A stepper hangs below a focus rail and turns its lead screw through a coupler. This part joins motor to rail. Datum: the shaft's axis and the rail's lower end face.

- Motor: 42.3 mm square, 0.22 kg, 0.26 N m; pilot 22 x 2 mm; four M3 threads, 4.5 mm deep, on a 31 mm square; shaft 5 mm, standing 24 mm out of the motor's face.
- Rail: a channel 42 mm wide, floor 8 mm behind the axis. Two M3 screws come through that floor at ±11.5 mm, 4.5 mm above the end face.
- The coupler starts 9.5 mm above the end face and needs 8 mm of shaft.
- Switch wires come down the rail at ±17 mm, just behind the channel's floor, and go on beside the motor.
- When the rail is raised by hand, this part must end the travel against a clamp whose underside starts 16.5 mm behind the axis.
- A fixed column stands 30.5 mm behind the axis, and this part and its cover pass along it as the rail is raised.
- A thin cover slips on from below and is screwed from both sides.
- Nothing may reach 25 mm in front of the axis: a camera's lens may pass as near as 29.5 mm.
- Quantity: 40 a year.

The shaft sets the flange's thickness. Of its 24 mm, 9.5 mm pass the rail's end and 8 mm belong to the coupler, so the flange can be 6.5 mm at most. I take 6 mm, which leaves 8.5 mm of grip.

It is milled from 6061. A spigot 41.9 x 16 mm and 9 mm high fits the rail's channel and takes the two M3 screws from behind. The 22.1 mm pilot seat is bored from below and centres the motor.

The motor's screws have button heads, 1.65 mm high, and these sink 2 mm, so the rail's end can lie flat on the flange. A cap screw's 3 mm head would stand out. That leaves 4 mm under each head, and an 8 mm screw enters the motor by 4 mm.

The flange runs 27 mm back, 10.5 mm past the rail, and so meets the clamp's underside as a stop. That leaves 3.5 mm before the column, for the cover's wall and some air. In front it ends at 22.5 mm. A 3 mm slot in each side lets the wires down, and an M3 thread in each side holds the cover.

The part in build123d (millimetres):

```python
"""Motor plate. z = 0 is the motor's face, 6 mm below the rail's end face; z is the shaft's axis, and y points back."""

import math
from build123d import *

PITCH = {2: 0.4, 3: 0.5, 4: 0.7, 5: 0.8, 6: 1, 8: 1.25}
CLEARANCE = {2: 2.4, 3: 3.4, 4: 4.5, 5: 5.5, 6: 6.6}
COUNTERBORE = {2: 4.2, 3: 6.2, 5: 9.5, 6: 11}
DRILL_POINT = 118
LEAD_IN = 0.3
EDGE = 0.5
CHANNEL_W = 42
CHANNEL_FLOOR = 8
RAIL_SCREW_X, RAIL_SCREW_END, RAIL_THREAD_L = 11.5, 4.5, 9
BLOCK_PLAY = 0.1
MOTOR_PITCH = 31
MOTOR_SPOTS = [(x * MOTOR_PITCH / 2, y * MOTOR_PITCH / 2) for x in (-1, 1) for y in (-1, 1)]
FLANGE_W, FLANGE_FRONT, FLANGE_BACK, FLANGE_T, FLANGE_R, FLANGE_SINK = 45.6, -22.5, 27, 6, 1.5, 2
SPIGOT_D, SPIGOT_H, SPIGOT_BORE, PILOT_SEAT_D, PILOT_SEAT_H = 16, 9, 8, 22.1, 2.5
WIRE_SLOT_W, WIRE_SLOT_X, WIRE_SLOT_Y = 3, 15, 9.7
HOUSING_THREAD_L = 8
HANG = (Align.CENTER, Align.CENTER, Align.MAX)
UP = (0, 0, 1)
DOWN = (0, 0, -1)
RIGHT = (1, 0, 0)
BACK = (0, 1, 0)


def tan(degrees):
    return math.tan(math.radians(degrees))


def facing(at, out, across=None):
    """The place on a face at `at` whose z points out of it."""
    return Location(Plane(at, z_dir=out, x_dir=across or (RIGHT if out[0] == 0 else BACK)))


def bored(d, depth, lead_in=0):
    """A flat-bottomed hole, with a chamfer at its mouth."""
    Cylinder(d / 2, depth, align=HANG, mode=Mode.SUBTRACT)
    if lead_in:
        Cone(d / 2, d / 2 + lead_in, lead_in, align=HANG, mode=Mode.SUBTRACT)


def drilled(d, depth):
    """A blind hole that ends in the drill's point."""
    bored(d, depth)
    with Locations((0, 0, -depth)):
        Cone(0, d / 2, d / 2 / tan(DRILL_POINT / 2), align=HANG, mode=Mode.SUBTRACT)


def tap_drill(d, pitch=None):
    return round(round((d - (pitch or PITCH[d])) / 0.05) * 0.05, 2)


def tapped(d, depth, pitch=None):
    """A blind thread, drilled two pitches deeper."""
    drilled(tap_drill(d, pitch), depth + 2 * (pitch or PITCH[d]))
    bored(d, depth)


def counterbored(d, sink, depth):
    CounterBoreHole(CLEARANCE[d] / 2, COUNTERBORE[d] / 2, sink, depth)


def at_height(spots, z, out=UP):
    return [facing((x, y, z), out) for x, y in spots]


BLOCK_W = CHANNEL_W - BLOCK_PLAY

with BuildPart() as plate:
    with BuildSketch():
        with Locations((0, (FLANGE_FRONT + FLANGE_BACK) / 2)):
            RectangleRounded(FLANGE_W, FLANGE_BACK - FLANGE_FRONT, FLANGE_R)
    extrude(amount=FLANGE_T)
    with BuildSketch(Plane.XY.offset(FLANGE_T)):
        RectangleRounded(BLOCK_W, SPIGOT_D, 1)
    extrude(amount=SPIGOT_H)
    chamfer(plate.edges().group_by(Axis.Z)[-1], EDGE)
    with Locations(facing((0, 0, 0), DOWN)):
        bored(SPIGOT_BORE, FLANGE_T + SPIGOT_H)
        bored(PILOT_SEAT_D, PILOT_SEAT_H, LEAD_IN)
    with Locations(*at_height(MOTOR_SPOTS, FLANGE_T)):
        counterbored(3, FLANGE_SINK, FLANGE_T)
    with BuildSketch():  # the switches' wires pass down beside the motor
        with Locations(*[(s * FLANGE_W / 2, WIRE_SLOT_Y) for s in (-1, 1)]):
            SlotOverall(FLANGE_W - 2 * WIRE_SLOT_X, WIRE_SLOT_W)
    extrude(amount=FLANGE_T, mode=Mode.SUBTRACT)
    with Locations(*[facing((s * RAIL_SCREW_X, CHANNEL_FLOOR, FLANGE_T + RAIL_SCREW_END), BACK) for s in (-1, 1)]):
        tapped(3, RAIL_THREAD_L)
    with Locations(*[facing((s * FLANGE_W / 2, 0, FLANGE_T / 2), (s, 0, 0)) for s in (-1, 1)]):
        tapped(3, HOUSING_THREAD_L)

result = plate.part
```
